Lower half of a quadcopter's folding arm, with the leg that it lands on. 200,000 a year. Positions are outward from the fold's axis and down from the seam with the upper half; the arm folds anticlockwise, seen from above.

- It turns on a 6.2 mm post, with its underside at 4 mm.
- Motor: 8 mm across, 16 mm long, upright at 35.5 mm, with its base at 19 mm. It needs cooling air and must not turn.
- Rotor bush: 4 mm across, 2 mm long, at 45 mm, from 3.5 to 5.5 mm down. Above it turns a 16.6 mm gear.
- A soft foot plugs into the leg's end, at 20.8 mm.
- A leaf spring, 15.8 x 3.3 x 0.35 mm, stands across the arm at 3.4 mm.
- A lamp shines through the clockwise flank, 13.6 mm out. Its wires and the motor's leave past the post.
- Guard pegs, 1.6 mm thick, enter from below at 53.2 mm, 4.2 mm each side of the middle.
- Landing load: 12 N up the leg.

The arm has to be stiff, hollow for wires and light, so I make it an ABS half-box with 1.1 mm walls, the leg in one piece with it. All openings follow the line of draw, so the tool needs no slides.

The motor drops in from above. Five pointed ribs, 0.045 mm tight on its radius, grip it over most of its length, and ledges under it set its height. Four cooling slots run out at the leg's lower end, and a window at the leg's root lets air past the motor's top. The bush is pressed between eight flats, which yield more gently than a full bore would.

The 12 N landing load bends the arm, so the two halves must not slide on each other: a rib along the middle has two sockets for teeth of the upper half. Three screws enter from below; the outer one's boss stays under the gear. Upright ribs seat the spring and the lamp, and a notch grips the wires.

The guard's sockets are 1.7 mm across, which gives its pegs 0.1 mm of play. At 1.6 mm they would be just as thick as the pegs, and leave none for two moulded pegs to enter.

CAD program (FreeCAD, mm):

```python
"""Arm bottom A. u (x) runs outward from the fold's axis, v (y) toward the side that the arm folds to, and z up from the foot's sole, so that the seam is at z = 22."""

import math
import FreeCAD as App
import Part
from FreeCAD import Vector

SEAM = 22  # height of the seam with the upper half
ARM_WALL = 1.1
GAP = 0.2  # between mouldings that lie side by side or one in the other
CRUSH = 0.09  # by which ribs and flats are smaller than the motor or bush that is pressed between them
BOSS_DRAFT = 0.7
ARM_LENGTH = 45
HEEL_U = 1
ARM = [(HEEL_U, 9.5, 25.3, 18.7, 0), (8, 9, 25.3, 18.7, 0), (22, 7.5, 25.3, 18.7, 0), (29, 6.9, 25.6, 18.7, 0.1), (34, 7.2, 26.4, 18.4, 0.45), (39, 9.3, 27.5, 17.8, 0.85), (42, 10.4, 27.9, 17.5, 1)]
POD_R, POD_END, POD_TOP, POD_BOTTOM = 10.7, 12.5, 28, 17.4
HUB_R, HUB_Z0, HUB_Z1 = 7.5, 18, 25.9
MODULE = 0.3
PINION_TEETH = 9
GEAR_TEETH = 54
MESH_PLAY = 0.04
MOTOR_U = ARM_LENGTH - MODULE * (PINION_TEETH + GEAR_TEETH) / 2 - MESH_PLAY
FOOT_H = 1.2
FOOT_R = 5.75
LEG = [(FOOT_H, FOOT_R, FOOT_R, FOOT_R), (3.4, 6, 6, 5.9), (6, 6.2, 6.5, 6.05), (9, 6.4, 7.7, 6.15), (12, 6.6, 10.2, 6.25), (15, 6.9, 13.6, 6.35), (18, 7.2, 16.6, 6.45), (20.6, 7.4, 18, 6.5)]
LEG_SLOTS, LEG_SLOT_W, LEG_SLOT_TOP, FOOT_HOLE_D = (65, 128), 1.6, 10.8, 6.8
LEG_VENT_U, LEG_VENT_W, LEG_VENT_Z, SCOOP_R, SCOOP_W, SCOOP_TOP = 27.2, 6, 16.4, 6.2, 4.4, 11.5  # the window at the leg's root, and the hollow in its web
GUARD_SOCKET, GUARD_SOCKET_D, POD_DRAIN, POD_DRAIN_D = (53.2, 4.2), 1.7, (41.6, 7.3), 1.8  # the guard's pegs are 1.6 thick
SMALL_SCREW_D = 1.4
ARM_SCREWS, ARM_SPIGOT_D = [(7.2, 20), (23.6, 20), (55.1, 20.3)], 2.8  # u of each, and the z of its seat
SPINE_W, TEETH_U, TOOTH_L, TOOTH_H = 1.2, (9.9, 17.7), 3.2, 1.5  # the toothed rib that makes one beam of an arm's halves
POST_D = 6.2
POST_PLAY = 0.3
BORE_SHIFT = 0.1  # the spring pulls the hub's bore against the post
LEAF_T = 0.35
LEAF_L = 15.8
LEAF_U = 3.35
LEAF_Z = 19.9
LEAF_SEAT, LEAF_KEEPER = 7.2, 6.5  # v of the leaf's seats, and of the ribs that keep it on them
WAY_W = 2
WAY_TO = 155
WIRE_GRIP_U, WIRE_GRIP_V, WIRE_GRIP_W, WIRE_GRIP_Z, SADDLE_Z = 8.8, 4.26, 1.4, 23.2, 23.8
FORK_W = 3.8
MOTOR_D = 8
MOTOR_Z = 3
MOTOR_RIBS = (0, 97, -97, 155, -155)
MOTOR_RIB_Z = 18
BUSH_BORE = 2
BUSH_D = 4
BUSH_L = 2
BUSH_Z0 = 16.5
BUSH_BOSS_D = 6.4
LAMP_U, LAMP_V, LAMP_SLANT, LAMP_L, LAMP_H = 13.6, -8.4, 6.1, 15, 2.4
LAMP_BOARD_L = 14
LAMP_BOARD_H = 4
LAMP_BOARD_V = 3.6
LAMP_BOARD_Z = 20
LAMP_FLANGE_T = 1
BOARD_T = 0.8


def even(rows, count):
    """Rows at even steps, on curves that pass through the given ones and never overshoot them."""
    steps = [math.hypot(b[0] - a[0], 0.7 * max(abs(v - u) for u, v in zip(a[1:], b[1:]))) for a, b in zip(rows, rows[1:])]
    rates = [[(v - u) / h for u, v in zip(a, b)] for a, b, h in zip(rows, rows[1:], steps)]
    slopes = [rates[0], *([2 * p * q / (p + q) if p * q > 0 else 0 for p, q in zip(a, b)] for a, b in zip(rates, rates[1:])), rates[-1]]
    out = []
    for i in range(count):
        s, k = i * sum(steps) / (count - 1), 0
        while k < len(steps) - 1 and s > steps[k]:
            s, k = s - steps[k], k + 1
        t, h = s / steps[k], steps[k]
        out.append([(1 + 2 * t) * (1 - t) ** 2 * a + t * (1 - t) ** 2 * h * p + t * t * (3 - 2 * t) * b + t * t * (t - 1) * h * q
                    for a, b, p, q in zip(rows[k], rows[k + 1], slopes[k], slopes[k + 1])])
    return out


def curve(points):
    """A smooth curve inside its control polygon."""
    spans = len(points) - 3
    mults = [4] + [1] * (spans - 1) + [4]
    knots = [k / spans for k in range(spans + 1)]
    return Part.BSplineCurve(points, mults, knots, False, 3).toShape()


def ring(points):
    """A smooth closed curve inside its control polygon."""
    before, first, after = points[-1], points[0], points[1]
    start = (before + first * 4 + after) * (1 / 6)
    return Part.Wire([curve([start, (first * 2 + after) * (1 / 3), *points[1:], (first * 2 + before) * (1 / 3), start])])


def arch(points):
    return Part.Wire([curve(points), Part.makeLine(points[-1], points[0])])


def loft(sections, ruled=False):
    return Part.makeLoft(sections, True, ruled, False, 8)


def beam(side, wall=0.0):
    """An arm's beam and gear pod."""
    rows = [(u + wall * (u == HEEL_U), w - wall * (1 + 0.1 * full), (top - SEAM if side > 0 else SEAM - under) - wall, full) for u, w, top, under, full in ARM]
    for a in (0, 15, 30, 45, 60, 72, 82):
        c, s = math.cos(math.radians(a)), math.sin(math.radians(a))
        rows.append((ARM_LENGTH + (POD_END - wall) * s, (POD_R - wall) * c, ((POD_TOP - SEAM if side > 0 else SEAM - POD_BOTTOM) - wall) * c ** 0.6, 1))
    sections = []
    for u, w, h, full in even(rows, 30):
        edge = 2.4 - wall
        half = [(w, -0.5 if wall else 0), (w - 0.03 * h, (0.5 - 0.1 * full) * h), (w - 0.15 * (1 - full) - 0.16 * w * full, (0.93 - 0.13 * full) * h), ((w - edge) * (1 - full) + 0.36 * w * full, h)]
        sections.append(arch([Vector(u, v, SEAM + side * z) for v, z in half + [(-v, z) for v, z in half[::-1]]]))
    return loft(sections)


def leg(wall=0.0):
    """The motor's leg and the web that runs from it out under the gear."""
    sections = []
    for z, inboard, outboard, w in even(LEG, 12):
        slant = 1 + 0.5 * math.sin(math.pi * z / 30) ** 2
        u0, u1, r = MOTOR_U - inboard + wall, MOTOR_U + outboard - wall * slant, w - wall
        side = [(u0 + 0.216 * r, 0.784 * r), (u0 + r + 0.15 * (u1 - u0 - 2 * r), 1.108 * r), (u1 - 0.216 * r, 0.784 * r)]  # a circle's polygon, drawn out to an egg's
        egg = [(u0 - 0.108 * r, 0), *side, (u1 + 0.108 * r, 0), *((u, -v) for u, v in side[::-1])]
        sections.append(ring([Vector(u, v, z + (wall / 2 if z > 20 else 0)) for u, v in egg]))
    return loft(sections)


def polar(r, heading):
    a = math.radians(heading)
    return Vector(r * math.cos(a), r * math.sin(a), 0)


def place(x, y, heading):
    """The matrix that turns a shape about z to its heading and then moves it to x, y."""
    return App.Placement(Vector(x, y, 0), App.Rotation(Vector(0, 0, 1), heading)).toMatrix()


def block(x0, x1, y0, y1, z0, z1):
    return Part.makeBox(x1 - x0, y1 - y0, z1 - z0, Vector(x0, y0, z0))


def prism(points, way):
    return Part.Face(Part.makePolygon(points + points[:1])).extrude(way)


def peg(x, y, z0, z1, d, draft=BOSS_DRAFT):
    """A drafted pin, boss or hole that is d across at its tip, z1, and wider at its root, z0."""
    base, way, high = Vector(x, y, z0), Vector(0, 0, math.copysign(1, z1 - z0)), abs(z1 - z0)
    if not draft:
        return Part.makeCylinder(d / 2, high, base, way)
    return Part.makeCone(d / 2 + high * math.tan(math.radians(draft)), d / 2, high, base, way)


def rib(x, y, heading, length, width, z0, z1, draft=BOSS_DRAFT):
    """A drafted rib from x, y along its heading, of that length and width at its tip, z1."""
    more, high = abs(z1 - z0) * math.tan(math.radians(draft)), abs(z1 - z0)
    way = polar(1, heading)
    up = Vector(0, 0, math.copysign(1, z1 - z0))
    across = way.cross(up)
    wedge = Part.makeWedge(-more, 0, -width / 2 - more, -width / 2, 0, length + more, high, width / 2 + more, width / 2, length)
    wedge.Placement = App.Placement(Vector(x, y, z0), App.Rotation(way, up, across, "XYZ"))
    return wedge


def notched_rib(x, y, heading, z0, floor, top):
    """A rib across the way of an arm's four wires, with a notch that pinches them and has a lead-in."""
    notch = [rib(-1, 0, 0, 2, WIRE_GRIP_W, top + 1, floor), rib(-1, 0, 0, 2, WIRE_GRIP_W - 0.1, top + 0.1, top - 0.35, 35)]
    return rib(0, -FORK_W / 2, 90, FORK_W, 1.1, z0, top).cut(notch).transformed(place(x, y, heading))


def lamp_place():
    """The middle of the lamp's window, x along the arm's wall and y into the arm."""
    return place(LAMP_U, LAMP_V, LAMP_SLANT)


def lamp_window():
    r = (LAMP_H + GAP) / 2
    x, y = (LAMP_L + GAP) / 2 - r, -2
    a, b, c, d = Vector(-x, y, SEAM - r), Vector(x, y, SEAM - r), Vector(x, y, SEAM + r), Vector(-x, y, SEAM + r)
    outline = Part.Wire([
        Part.LineSegment(a, b).toShape(),
        Part.Arc(b, Vector(x + r, y, SEAM), c).toShape(),
        Part.LineSegment(c, d).toShape(),
        Part.Arc(d, Vector(-x - r, y, SEAM), a).toShape(),
    ])
    return Part.Face(outline).extrude(Vector(0, 3.6, 0)).transformed(lamp_place())


def arm_body(side):
    hub = peg(0, 0, SEAM, HUB_Z1 if side > 0 else HUB_Z0, 2 * HUB_R - 0.15, 1)
    return beam(side).fuse([hub, *([leg()] if side < 0 else [])])


def arm_room(side):
    wall = ARM_WALL
    hub = peg(0, 0, SEAM - side, SEAM + side * (HUB_Z1 - SEAM - 1.5), 2 * (HUB_R - wall) - 0.1, 1)
    return beam(side, wall).fuse([hub, *([leg(wall).cut(block(20, 50, -9, 9, -1, FOOT_H + wall))] if side < 0 else [])])


def lamp_holders(side):
    """Two blocks, slotted for the ends of the lamp's board, that also back its lens."""
    return [rib(way * (LAMP_BOARD_L / 2 + 0.1), 2.3, 90, 3.4, 2.2, SEAM + side * 5, SEAM).transformed(lamp_place()) for way in (1, -1)]


def lamp_pockets():
    board = block(-(LAMP_BOARD_L + GAP) / 2, (LAMP_BOARD_L + GAP) / 2, LAMP_BOARD_V - GAP / 2, LAMP_BOARD_V + BOARD_T + GAP / 2, LAMP_BOARD_Z, LAMP_BOARD_Z + LAMP_BOARD_H + GAP)
    flange = block(-LAMP_L / 2 - 0.9, LAMP_L / 2 + 0.9, 1.1, 1.1 + LAMP_FLANGE_T + GAP, SEAM - 1.9, SEAM + 1.9)
    return [board.transformed(lamp_place()), flange.transformed(lamp_place()), lamp_window()]


def wire_bed():
    """A grip that squeezes the four wires against the arm's roof, so that their solder joints take no pull; a saddle on each side of the detent spring, which carries them
    0.6 over its edge; and the tongue that shuts their way through the hub's rim."""
    floor, (inner, outer) = SEAM - 2.8, (LEAF_U - GAP - 0.5, LEAF_U + LEAF_T + 1.25)
    rim = polar(HUB_R - ARM_WALL, WAY_TO)
    return [notched_rib(WIRE_GRIP_U, WIRE_GRIP_V, 0, floor, WIRE_GRIP_Z, WIRE_GRIP_Z + 0.7), rib(WIRE_GRIP_U, 1, 90, 2, 1, floor, SEAM - 0.1),
            rib(inner, 2.8, 90, 2.8, 1, floor, SADDLE_Z), rib(inner, 5, 90, 1.4, 0.95, floor, SEAM - 0.1), rib(outer, 1, 90, 4.6, 1, floor, SADDLE_Z),
            rib(rim.x, rim.y, WAY_TO, 0.95, WAY_W - GAP, SEAM - 0.5, HUB_Z1 - 0.1)]


def spine(z0, z1):
    (first, _), (second, _) = ARM_SCREWS[:2]
    return rib(first, 0, 0, second - first, SPINE_W, z0, z1)


def hub_bore(side):
    z = HUB_Z1 if side > 0 else HUB_Z0
    bore = POST_D + POST_PLAY - side * 0.05  # the post tapers
    return peg(BORE_SHIFT, 0, z + side, SEAM, bore, 0).fuse(peg(BORE_SHIFT, 0, z + side * 0.1, z - side * 0.4, bore - 0.2, 45))


def bush_seat(z0, z1, through):
    """Eight flats that give way to the bush, a lead-in, and room for the shaft."""
    way, corner = math.copysign(1, z1 - z0), (BUSH_D - CRUSH) / 2 / math.cos(math.pi / 8)
    flats = prism([Vector(ARM_LENGTH, 0, z0 - way) + polar(corner, 22.5 + 45 * k) for k in range(8)], Vector(0, 0, z1 - z0 + way))
    return [flats, peg(ARM_LENGTH, 0, z0 - way * 0.1, z0 + way * 0.4, BUSH_D - 0.2, 35), peg(ARM_LENGTH, 0, z0, through, BUSH_BORE + 0.6, 0)]


def leg_slots():
    """Cooling slots. The foot closes them below, so the mould needs no slides."""
    spots = [(Vector(MOTOR_U, 0, 0) + polar(4.55, way * a), way * a) for a in LEG_SLOTS for way in (1, -1)]
    return [rib(p.x, p.y, a, 5, LEG_SLOT_W, -1, LEG_SLOT_TOP) for p, a in spots]


def leg_vent():
    """A window in the corner between beam and leg, beside the motor's upper end."""
    return rib(LEG_VENT_U, 0, 0, MOTOR_U - MOTOR_D / 2 - 0.8 - LEG_VENT_U, LEG_VENT_W, SEAM, LEG_VENT_Z)


def leg_scoop(more=0.0):
    return rib(MOTOR_U + SCOOP_R - more, 0, 0, 6, SCOOP_W + 2 * more, -1, SCOOP_TOP + more)


def crush_rib(heading):
    """A pointed rib whose crest has no draft, so that it grips the motor over most of its length, on a ledge for the motor to stand on."""
    def section(z, land, half):
        r = (MOTOR_D - CRUSH) / 2
        side = [(r, land), (r + half - land, half), (r + 3.4, half)]
        points = [Vector(x, y, z) for x, y in side + [(x, -y) for x, y in side[::-1]]]
        return Part.makePolygon(points + points[:1])
    ledge = rib(FOOT_HOLE_D / 2 + 0.05, 0, 0, 2, 1.4, 0, MOTOR_Z)
    crest = loft([section(0, 0.35, 0.65), section(MOTOR_RIB_Z, 0.08, 0.45)], True)
    return crest.fuse(ledge).transformed(place(MOTOR_U, 0, heading))


def arm_wells():
    return [peg(u, 0, 12, z, 2.9) for u, z in ARM_SCREWS]


def make_arm_bottom_a():
    inside = [peg(ARM_LENGTH, 0, 8, BUSH_Z0 + BUSH_L, BUSH_BOSS_D - 0.2), *lamp_holders(-1), *(crush_rib(a) for a in MOTOR_RIBS), leg_scoop(ARM_WALL), spine(17, SEAM)]
    inside += [peg(u, 0, 12, SEAM if u < MOTOR_U else z + 1, 4.8) for u, z in ARM_SCREWS]  # the outer boss stays under the gear
    inside.append(rib(ARM_SCREWS[0][0] - 0.8, 0, -90, 4, 1.1, 17, SEAM))  # it ties the first boss to the lamp's holder
    for way in (1, -1):  # seats and keepers of the detent spring
        inside += [rib(LEAF_U + LEAF_T + 0.53, way * LEAF_SEAT, way * 90, 2.5, 1, 17, SEAM), rib(LEAF_U - GAP - 1.6, way * LEAF_KEEPER, 0, 1.6, 1.1, 17, SEAM)]
    leaf_ends = [rib(LEAF_U + LEAF_T - 0.6, way * (LEAF_KEEPER + 0.65), way * 90, (LEAF_L + GAP) / 2 - LEAF_KEEPER - 0.65, 1.2, SEAM + 1, LEAF_Z) for way in (1, -1)]
    bottom = arm_body(-1)
    bottom = bottom.cut(arm_room(-1).cut(inside))
    bottom = bottom.fuse(wire_bed())
    bottom = bottom.cut([hub_bore(-1), *leaf_ends, *bush_seat(BUSH_Z0 + BUSH_L, BUSH_Z0, BUSH_Z0 - 1.8), *lamp_pockets()])
    bottom = bottom.cut(peg(MOTOR_U, 0, MOTOR_RIB_Z + 0.1, MOTOR_RIB_Z - 0.6, MOTOR_D - 0.2, 30))  # the motor's lead-in
    bottom = bottom.cut([rib(u - 0.03, 0, 0, TOOTH_L + 0.01, SPINE_W + 0.4, SEAM + 1, SEAM - TOOTH_H - 0.1) for u in TEETH_U])
    bottom = bottom.cut([*leg_slots(), leg_vent(), leg_scoop(), *arm_wells(), peg(MOTOR_U, 0, -1, MOTOR_Z - 0.2, FOOT_HOLE_D, 0)])
    bottom = bottom.cut([p for u, z in ARM_SCREWS for p in (peg(u, 0, 17, SEAM, SMALL_SCREW_D + 0.2, 0), peg(u, 0, SEAM + 1, z + 1, ARM_SPIGOT_D + 0.1))])
    # sockets for the guard's pegs, and the gear's drains
    holes = [(GUARD_SOCKET, GUARD_SOCKET_D), (POD_DRAIN, POD_DRAIN_D)]
    return bottom.cut([peg(u, way * v, 16.5, SEAM, d, 0) for (u, v), d in holes for way in (1, -1)])


result = make_arm_bottom_a()
Part.show(result)
```
